- Saddle-shaped cover over a robot's shoulders. It holds the controls on the back and a light on the chest. One a robot, 50 a year.
- Datum: top of the neck plate, on the waist axis; x right, y forward, z up. M3 threads at x ±63, y 0.
- Torso surface: back at y −72, chest at y 92, shoulders at z 48.
- Chest and back covers meet it along lines from x ±66 at z −73, by ±92 at −21, to ±116 at 64.
- A neck collar fills the middle, from x ±42 at z 14 to ±66 at z 64.
- Back: 22 mm emergency stop at x 28 and 19 mm button at x −28, both at z −47; a 20 x 7 mm port below the latter at z −68.
- Chest: 64 x 12 mm light at z −44.
- A metal plate's rear face lies at y −52. Above z −66 the plate is open from x −46 to 46.
- People hit the stop with 100 N.

The stop button decides the inside of this part. A plain 2.5 mm cover would give way under a hand, so the wall behind the buttons is 4.5 mm, or 3.7 where a shallow recess takes the legend. Three 5 mm ribs at x −50, 0 and 50 run inward from it, with a shelf above. They end 0.2 mm short of the metal plate, which the middle one meets only at its foot, so a hard push lands on metal. Between two ribs, 100 N gives about 1.1 N m on the 45 mm³ left beside the hole, or 25 MPa, before the shelf helps.

Ribs, openings on two opposite faces and a saddle shape would need a mould with several slides. I sinter it in PA12 and paint it.

Two M3 screws go down deep wells from the shoulders to the neck plate, so it lifts straight off once the head and the collar are off. The holes are 22.3 and 19.3 mm for the buttons' threads. Two low terraces surround the collar.

CAD program (CadQuery, mm):

```python
"""Torso yoke. The grey saddle over the shoulders, with the back's buttons and the chest's light. The top of the neck plate, the brief's z = 0, is z = 336 here."""

import math
import cadquery as cq

SHOULDER_Z = 315
CLEAR = {2.5: 2.9, 3: 3.4, 4: 4.5, 5: 5.5, 6: 6.6, 8: 9}
WELL = 6.4
TORSO_WALL = 2.5
TORSO_OUTLINES = {  # y: half outline as (x, z, corner radius), from the bottom up
    -72: [(92, 84, 10), (108, 132, 8), (100, 166, 6), (106, 240, 6), (126, 270, 10), (126, 333, 8), (104, 334, 4), (70, 337, 4)],
    -65: [(104, 77, 16), (119, 130, 12), (110, 163, 8), (118, 243, 8), (138, 272, 14), (138, 359, 10), (106, 360, 6), (72, 364, 6)],
    -42: [(116, 71, 24), (127, 128, 20), (123, 156, 20), (134, 246, 20), (145, 275, 24), (145, 378, 12), (108, 379, 10), (76, 384, 10)],
    46: [(116, 71, 24), (127, 128, 20), (123, 156, 20), (134, 246, 20), (145, 275, 24), (145, 378, 12), (108, 379, 10), (76, 384, 10)],
    80: [(110, 74, 20), (121, 130, 16), (117, 160, 14), (127, 244, 14), (138, 272, 18), (138, 362, 12), (106, 363, 8), (72, 367, 8)],
    92: [(98, 84, 14), (108, 132, 10), (102, 166, 8), (110, 240, 8), (124, 270, 12), (124, 337, 10), (104, 338, 4), (70, 341, 4)],
}
BACK, FLANK_REAR, FLANK_FRONT, CHEST = -72, -42, 46, 92
YOKE = [(66, 263, 18), (92, 315, 60), (116, 400, 0)]
COLLAR = [(42, 350, 8), (66, 400, 0)]
BUTTONS_X, BUTTONS_Z, PORT_Z, BUTTON_RECESS = 28, 289, 268, 0.8
BUTTON_WALL, YOKE_RIB_X, YOKE_RIB_T = 4.5, 50, 5  # behind the buttons; the ribs end 0.2 short of the metal plate
COLLAR_STEPS, LEGEND = ((11, 2.4), (23, 1.2)), (27, 56)  # width and height of each terrace round the collar; radius and half angle
STOP_HOLE = 22.3
POWER_HOLE = 19.3
CHEST_LIGHT = (64, 12, 292)
RING_BORE = 93
CHEST_Y = 46
CHEST_T = 6
NECK_PLATE_Z = 336
YOKE_SCREWS = [(63, 0), (-63, 0)]
SADDLE_TOP = 384
FAR = 900


def polar(r, angle):
    return r * math.cos(math.radians(angle)), r * math.sin(math.radians(angle))


def both_sides(half):
    return half + [(-p[0], *p[1:]) for p in half[::-1]]


def outline(points, y=0):
    """A closed wire at y through corners (x, z, radius)."""
    spots = [cq.Vector(p[0], p[1]) for p in points]
    wire = cq.Workplane("XZ", origin=(0, y, 0))
    for k, (here, p) in enumerate(zip(spots, points)):
        r = p[2]
        a, b = (spots[k - 1] - here).normalized(), (spots[(k + 1) % len(spots)] - here).normalized()
        half = math.acos(max(-1, min(1, a.dot(b)))) / 2
        start = here + a * (r / math.tan(half)) if r else here
        wire = wire.lineTo(start.x, start.y) if k else wire.moveTo(start.x, start.y)
        if r:
            middle = here + (a + b).normalized() * (r / math.sin(half) - r)
            end = here + b * (r / math.tan(half))
            wire = wire.threePointArc((middle.x, middle.y), (end.x, end.y))
    return wire.close()


def shrunk(points, by):
    """The corners of an anticlockwise outline, moved inward."""
    spots, out = [cq.Vector(p[0], p[1]) for p in points], []
    for k, p in enumerate(points):
        a, b = (spots[k] - spots[k - 1]).normalized(), (spots[(k + 1) % len(spots)] - spots[k]).normalized()
        moved = spots[k] + cq.Vector(0, 0, 1).cross(a + b) * (by / (1 + a.dot(b)))
        out.append((moved.x, moved.y, max(p[2] - by * math.copysign(1, a.cross(b).z), 1) if p[2] else 0))
    return out


def block(x0, x1, y0, y1, z0, z1):
    return cq.Workplane("XY", origin=(x0, y0, z0)).box(x1 - x0, y1 - y0, z1 - z0, centered=False)


def torso_body(inset):
    """The torso's shape, or the room in it: a faceted back, straight flanks and a rounded chest."""
    places = [y + inset * (y == BACK) - inset * (y == CHEST) + 0.6 * inset * (BACK < y < FLANK_REAR) - 0.6 * inset * (FLANK_FRONT < y < CHEST) for y in TORSO_OUTLINES]
    wires = [outline(shrunk(both_sides(half), inset), y).val() for y, half in zip(places, TORSO_OUTLINES.values())]
    return cq.Workplane(obj=cq.Solid.makeLoft(wires, True))


def zone(half, grow=0):
    """All that lies within an outline, from back to chest."""
    return outline(shrunk(both_sides(half), -grow)).extrude(FAR, both=True)


def on_back(x, z, y=BACK - 1):
    """A workplane that faces backward; a negative extrusion goes into the torso."""
    return cq.Workplane("XZ", origin=(x, y, z))


# The skin, with the shoulders' bore
part = (
    torso_body(0)
    .cut(torso_body(TORSO_WALL))
    .cut(cq.Workplane("YZ", origin=(0, 0, SHOULDER_Z)).circle((RING_BORE + 4) / 2).extrude(FAR, both=True))
    .intersect(zone(YOKE))
)

# The terraces round the collar
for width, height in COLLAR_STEPS:
    part = part.union(torso_body(-height).cut(torso_body(height / 2)).intersect(zone(COLLAR, width)))

# The wall behind the buttons, and its ribs
plate, span, half = -CHEST_Y - CHEST_T - 0.2, YOKE_RIB_X + YOKE_RIB_T / 2, YOKE_RIB_T / 2
part = part.union(block(-span, span, BACK + 1, BACK + BUTTON_WALL, PORT_Z + 5, BUTTONS_Z + 26))
part = part.union(block(-span, span, BACK + 1, plate, BUTTONS_Z + 22, BUTTONS_Z + 26))
for x in (-YOKE_RIB_X, 0, YOKE_RIB_X):
    part = part.union(block(x - half, x + half, BACK + 1, plate, PORT_Z - 4, BUTTONS_Z + 26))

part = part.cut(zone(COLLAR, 0.2))

# Screw wells reach from the shoulders down to the neck plate.
wells = cq.Workplane("XY", origin=(0, 0, NECK_PLATE_Z)).pushPoints(YOKE_SCREWS)
part = part.union(wells.circle((WELL + 3.2) / 2).extrude(SADDLE_TOP - 1 - NECK_PLATE_Z))
for d, z in ((CLEAR[3], NECK_PLATE_Z - 1), (WELL, NECK_PLATE_Z + 3)):
    part = part.cut(cq.Workplane("XY", origin=(0, 0, z)).pushPoints(YOKE_SCREWS).circle(d / 2).extrude(FAR - z))

# The buttons' recess and legend
r, angle = LEGEND[0] + 0.3, LEGEND[1] + 3 * 0.3
part = part.cut(on_back(0, BUTTONS_Z).slot2D(2 * BUTTONS_X + 44, 34).extrude(-1 - BUTTON_RECESS))
part = part.cut(
    on_back(BUTTONS_X, BUTTONS_Z)
    .lineTo(*polar(r, -angle))
    .threePointArc((r, 0), polar(r, angle))
    .close()
    .extrude(-1 - BUTTON_RECESS)
)

# The buttons' holes, the port and the chest's light
part = part.cut(on_back(BUTTONS_X, BUTTONS_Z, BACK).circle(STOP_HOLE / 2).extrude(-5))
part = part.cut(on_back(-BUTTONS_X, BUTTONS_Z, BACK).circle(POWER_HOLE / 2).extrude(-5))
part = part.cut(on_back(-BUTTONS_X, PORT_Z).slot2D(20, 7).extrude(-6))
length, wide, z = CHEST_LIGHT
part = part.cut(cq.Workplane("XZ", origin=(0, CHEST + 1, z)).slot2D(length, wide).extrude(6))

result = part
```
